The machinery of a refrigerated counter breathes through this panel at its foot. Heights are from the floor, widths from the middle, depths forward from the cabinet's face.

- It covers the full 1,230 mm width and stands 65 mm forward, in line with the drawer front above, whose lower edge is at 280 mm.
- Four shoulder screws stand in the face at 598 mm left and right, 150 and 245 mm high: shoulder 8 mm across and 1 mm long, head 11 mm.
- Staff take it off by hand, without tools, to reach a filter.
- A castor channel on each side, 502.5 to 614.2 mm from the middle, reaches 33 mm forward at heights from 81 to 111 mm.
- Each half must pass about 0.026 m³/s of air. A 12 mm test finger must not enter.
- Splashes and daily wiping.
- 2,000 a year.

Hanging the panel on its four screws meets the wish for no tools. Side returns 65 mm deep end in 30 mm lips with keyholes: slots 8.4 mm wide with 12.5 mm entries. Lifted 9 mm, it comes off over the heads. Its top edge is at 266 mm, so 5 mm is still free under the drawer front.

It is 304 stainless steel, 0.8 mm, which suits wiping and fits the 1 mm shoulders with 0.2 mm of play. The lips are cut away up to 116 mm to pass the castor channels, and the 30 mm bottom flange stops 2 mm in front of them. Notches in the lips alone would leave the side returns in the way: their inner faces stand at 615 - 0.8 = 614.2 mm, right on the channels' outer walls, so the panel would scrape or jam there. The notches below 116 mm therefore reach 35 mm forward from the cabinet's face, through the returns as well. The channels fill them but for 2 mm in front and 5 mm above, too little for the test finger.

Each half has 24 x 11 hexagons, 7 mm across flats at 14.2 mm pitch. They keep the finger out and open 112 cm², so the air passes at 0.026 / 0.0112 ≈ 2.3 m/s. With 528 equal holes on a grid, a turret punch with one hexagon tool suits the job; a press brake folds the edges.

The model, in CadQuery:

```python
"""Front panel. Two fields of hexagons, each a row of like perforated strips.

z is the height from the floor; y runs backward from the cabinet's middle, so its face is at y = -285.
"""

import math

import cadquery as cq

T_SKIN = 0.8
X = 615
Y = 350
FACE = -285
VENT_AF, VENT_PITCH, VENT_COUNT, VENT_X, VENT_Z = 7, 14.2, (24, 11), 353, 169
PANEL_Z, PANEL_LIP = (80, 266), 30
KEY_NECK, KEY_HEAD, KEY_LIFT = 8, 11, 9         # front panel and filter hang by keyholes on shoulder screws
CASTOR_H = PANEL_Z[0] + T_SKIN
CHANNEL_H = 30
SIDES = (-1, 1)
PANEL_SCREWS = [(s * (X - 17), FACE, z) for s in SIDES for z in (150, 245)]
TOP, BOTTOM = 12, 30
RELIEF = 2.5 * T_SKIN


def block(x, y, z):
    size = [b - a for a, b in (x, y, z)]
    return cq.Workplane("XY").box(*size, centered=False).translate((x[0], y[0], z[0]))


def keyholes(points):
    """The piece hangs by the narrow ends; lifted, it comes off over the screws' heads."""
    plane = cq.Workplane("XZ", origin=(0, FACE, 0))
    necks = (
        plane.pushPoints([(x, z - 0.2 - KEY_LIFT / 2) for x, y, z in points])
        .slot2D(KEY_LIFT + KEY_NECK + 0.4, KEY_NECK + 0.4, 90)
        .extrude(3, both=True)
    )
    heads = (
        plane.pushPoints([(x, z - 0.2 - KEY_LIFT) for x, y, z in points])
        .circle((KEY_HEAD + 1.5) / 2)
        .extrude(5, both=True)
    )
    return necks.union(heads)


def front_panel_blank():
    low, high = PANEL_Z
    t = T_SKIN

    # sheet with the bottom and top walls
    span = (-X + RELIEF, X - RELIEF)
    upright = block(span, (-Y, -Y + BOTTOM), (low, high)).edges("|X and <Y").fillet(2 * t)
    inside = block(span, (-Y + t, FACE), (low + t, high - t)).edges("|X and <Y").fillet(t)
    upright = upright.cut(inside).cut(block(span, (-Y + TOP, FACE), (high - 5, high + 5)))

    # sheet with the side walls and their lips
    span = (low + RELIEF, high - RELIEF)
    across = block((-X, X), (-Y, FACE), span).edges("|Z").fillet(2 * t)
    inside = block((-X + t, X - t), (-Y + t, FACE - t), span).edges("|Z").fillet(t)
    across = across.cut(inside).cut(block((-X + PANEL_LIP, X - PANEL_LIP), (FACE - 5, FACE + 5), span))

    return (
        upright.union(across)
        .cut(block((-X, X), (FACE - 35, FACE), (low, CASTOR_H + CHANNEL_H + 5)))     # for the castor channels, through lips and returns
        .cut(keyholes(PANEL_SCREWS))
    )


columns, rows = VENT_COUNT
front = cq.Workplane("XZ", origin=(0, -Y, VENT_Z))
fields = (
    front.pushPoints([(s * VENT_X, 0) for s in SIDES])
    .rect(columns * VENT_PITCH, rows * VENT_PITCH)
    .extrude(2, both=True)
)
strip = (
    front.rect(4 * VENT_PITCH, rows * VENT_PITCH)
    .rarray(VENT_PITCH, VENT_PITCH, 4, rows)
    .polygon(6, VENT_AF / math.cos(math.pi / 6))
    .extrude(-T_SKIN)
)
count = columns // 4
strips = cq.Workplane("XY").newObject([
    strip.translate((s * VENT_X + (i - (count - 1) / 2) * 4 * VENT_PITCH, 0, 0)).val()
    for s in SIDES
    for i in range(count)
])

# the strips keep their seams
result = front_panel_blank().cut(fields).union(strips, clean=False)
```
